At the inner end of a toy gearbox's output shaft, a clutch spring needs a seat and the shaft needs a bearing. The shaft is a 3 mm hexagon and turns at 70 rpm. From the face of a retaining clip, 6 mm across, taken as zero, the gearbox wall reaches from 0 to 1.5 mm with a 6.3 mm bore, and the spring, 5.8 mm outside and 4.2 mm inside, starts at 3.2 mm and pushes toward the clip with 18 to 23 N. Tooth forces put about 8 N sideways on the shaft here. The gearbox is greased, and 100,000 are needed a year.

One small collar can do both jobs, because the seat and the bearing lie next to each other on the same shaft. It is moulded in acetal, which runs in a greased bore without a bush.

The journal is 6.15 mm across, 0.15 mm under the bore. Its end and the bore's mouth are chamfered, which leaves 0.8 mm of it bearing in the wall. At 8 N on 6.15 × 0.8 mm the pressure is 1.6 MPa, low for 70 rpm. A hexagonal hole, 0.1 mm over the shaft's flats, makes the collar turn with the shaft, so the wear happens on the large journal and not on the shaft's corners.

Beyond the wall the collar widens to 7.2 mm, which carries the whole spring. That shoulder starts at 1.7 mm and so stays 0.2 mm off the wall. The spring's thrust passes through the collar into the clip, and the wall carries none of it.

CAD program (CadQuery, mm):

```python
"""Spring collar."""

import math

import cadquery as cq

END_PLAY = 0.2
BOX_WALL = 1.5
BOX_JOURNAL = 6.3
BOX_PLAY = 0.15
HEX = 3
COLLAR_Z = 0
SPRING_Z = 3.2


def turned(points):
    """A solid of revolution from the corners of its section."""
    return cq.Workplane("XZ").polyline(points).close().revolve(360, (0, 0, 0), (0, 1, 0))


def hex_bore(flats, start, end):
    return (
        cq.Workplane("XY")
        .workplane(offset=start)
        .polygon(6, flats / math.cos(math.pi / 6))
        .extrude(end - start)
    )


r, face = (BOX_JOURNAL - BOX_PLAY) / 2, BOX_WALL + END_PLAY
collar = turned(
    [
        (0, COLLAR_Z),
        (r - 0.3, COLLAR_Z),
        (r, COLLAR_Z + 0.3),
        (r, face),
        (3.6, face),
        (3.6, SPRING_Z),
        (0, SPRING_Z),
    ]
).cut(hex_bore(HEX + 0.1, COLLAR_Z, SPRING_Z))

result = collar
```
